Cooling air for an electrical bay comes in through the cabinet floor, which is also where hose spray bounces up. Design the cover that stands over the inlet and stops the spray while about 100 m³/h passes. The inlet is a field of 20 slots in a 1.2 mm stainless floor, 274 mm long and 90 mm wide over all. Measured from the middle of that field, there is 80 mm free to each long side, and 150 mm free above the floor, up to the electrical box. The box draws the air in through slots in its underside, 428 mm long over all about the same middle. A cable crosses 220 mm from the middle toward one end, 68 mm above the floor, and enters the box's underside 280 mm from the middle, through a grommet with an open bore of 44 mm. Volume is 500 a year.

Spray comes up through the slots, so it needs a roof over all of them, with the air turning sideways to get out. A plain channel does both: 380 mm long, 98 mm wide and 45 mm high, open at its two ends.

Inside it is 95.6 mm wide, which clears the slots by 2.8 mm on each side. It overlaps the field by 53 mm at each end. Water strikes the underside of the roof and falls back through the slots.

The length is for spray that comes up aslant. A channel of 300 mm would overlap by only 13 mm. From the outermost slots, at 17 to 27 degrees from upright, spray would pass under the roof's ends and straight into the electrical box's slots, which reach 77 mm past the field. At 39 to 48 degrees it would reach the cable's open grommet, 121 to 165 mm past the field. With 53 mm, spray that clears the ends meets the box at least 53 × 150 / 43.8 = 181 mm past the field, wide of both the slots and the grommet.

The two ends give 2 × 95.6 × 43.8 = 8,370 mm². At 100 m³/h the air moves at 3.3 m/s, which costs the fans about 10 pascals.

It is laser-cut from 1.2 mm 304, the floor's own metal and thickness, and takes two bends. The long edges stand on the floor and are welded there.

The model, in FreeCAD:

```python
"""Vent baffle. A channel behind a field of slots: spray strikes its back and runs off, air passes its open ends."""

import FreeCAD as App
import Part
from FreeCAD import Vector

SKIN = 1.2
BAFFLE = (380, 98, 45)  # over the floor's air slots, and far enough past them that slanting spray misses the box's openings


def rounded(length, width, depth, r):
    """A block standing on z = 0, centred in x and y, with its two long top edges rounded."""
    block = Part.makeBox(length, width, depth, Vector(-length / 2, -width / 2, 0))
    edges = [e for e in block.Edges if abs(e.CenterOfMass.z - depth) < 1e-6 and abs(e.Length - length) < 1e-6]
    return block.makeFillet(r, edges)


length, width, depth = BAFFLE
outside = rounded(length, width, depth, 2 * SKIN)
inside = rounded(length, width - 2 * SKIN, depth - SKIN, SKIN)
baffle = outside.cut(inside)

result = baffle.removeSplitter()
Part.show(result)
```
